Two braces keep a robot's mast foot from rocking fore and aft. The foot is an upright steel plate, 240 mm high and 122 mm wide, on top of a welded frame. Measured forward from its front face, two 40 mm wide cross tubes, their corners rounded to 6 mm, lie with their centres at 8.5 and 118.5 mm, tops level with the foot's base. The mast itself fills the space up to 49 mm either side of the middle. Together the braces take about 100 N m, and we need 100 of them a year.

The moment should go into both cross tubes as a push and a pull instead of twisting one of them. Over their 110 mm spacing, half of 100 N m makes 50,000 / 110 = 455 N per brace, which is little for steel plate.

So the brace is a triangle of 6 mm S235. Its foot is 132.5 mm long and ends 14 mm past the front tube's centre, still on the flat of its top. It climbs to 230 mm, 10 mm below the top of the upright plate. The toe is 15 mm high and the top 20 mm wide, with rounded outer corners, so neither runs out to a thin point that the weld would burn away. It is laser cut flat and welded.

CAD program (build123d, mm):

```python
"""Mast gusset, drawn lying flat: from the upright plate's front face forward is -x, and from its base up is y."""

from build123d import *

TUBE = 40
FRAME_Z = 170
FRAME_TOP = FRAME_Z + TUBE / 2
CROSS_X = (-300, 310, 420)
MAST_REAR = 430
MAST_T = 1.5
CORE_REAR = MAST_REAR - MAST_T
POST_TOP = 430
GUSSET_T = 6


def outline(plane, points):
    """A closed outline; a third number rounds that corner."""
    with BuildSketch(plane) as sketch:
        Polygon(*[p[:2] for p in points], align=None)
        for x, y, r in (p for p in points if len(p) > 2):
            fillet(sketch.vertices().sort_by_distance((x, y, 0))[0], r)
    return sketch.sketch


toe, high = CROSS_X[1] - 14 - CORE_REAR, POST_TOP - FRAME_TOP - 10
with BuildPart() as gusset:
    extrude(outline(Plane.XY, [(toe, 0), (0, 0), (0, high), (-20, high, 5), (toe, 15, 5)]), GUSSET_T)

result = gusset.part
```
